- Two doors hang one above the other on separate shafts. This piece guides the inner ends of both shafts where they meet at the middle plate.
- Datum: top face of that plate, which is 3 mm aluminium with a 12 mm H7 hole.
- Shafts: stainless steel, 7.95 mm in diameter, with a flat 3 mm from the axis along the whole length, on the side away from the door. The upper one ends at the datum, the lower one 2 mm below it.
- The upper door's hub, about 14.5 mm across, must be carried 8.5 mm above the datum. The lower door's hub ends 11.5 mm below it and needs about 1 mm of end play.
- Loads: 75 N sideways from either shaft; 106 N downward from the upper hub.
- Motion: 100 degrees, slow, each door on its own.
- No lubrication in service. 4,000 a year.

One bush can do three jobs here: guide two shafts and carry the upper door. Acetal runs dry against a steel shaft and turns cleanly from bar.

The collar is 16 mm across and 8.5 mm high, so its top is the upper hub's seat. The hub bears on about 100 mm², so 106 N gives 1.1 MPa. The shank reaches 10.5 mm below the datum, which leaves the lower hub 1 mm of play. Each shaft then has about 8 mm of guide. The upper door's weight presses its shaft toward the flat, so the flat's two edges run on the acetal; they must be deburred and lightly rounded, or they will scrape the bore.

The shank is 12.08 mm for a press fit in the 12 mm hole. That squeezes the bore, so I turn it to 8.1 mm and expect at least 8.01 mm after pressing, still free round a 7.95 mm shaft. Shank and bore are cut in one chucking to keep them concentric. Chamfers of 0.5 mm at both ends lead in the shafts and the press fit.

CAD program (build123d, mm):

```python
"""Middle bush."""

from build123d import *

DOOR_PLAY = 1
BUSH_LEAD = 0.5
MID_BUSH = (16, 8.5, 12.08, 11.5 - DOOR_PLAY)  # collar diameter and height, shank diameter and length
MID_BUSH_BORE = 8.1  # the press fit closes it to 8.01 or more, which leaves the shaft its play
UP = (Align.CENTER, Align.CENTER, Align.MIN)
DOWN = (Align.CENTER, Align.CENTER, Align.MAX)

collar, high, shank, long = MID_BUSH
with BuildPart() as bush:
    Cylinder(collar / 2, high, align=UP)
    Cylinder(shank / 2, long, align=DOWN)
    Hole(MID_BUSH_BORE / 2)
    ends = bush.edges().filter_by(GeomType.CIRCLE).group_by(Axis.Z)
    chamfer(ends[0] + ends[-1], BUSH_LEAD)

result = bush.part
```
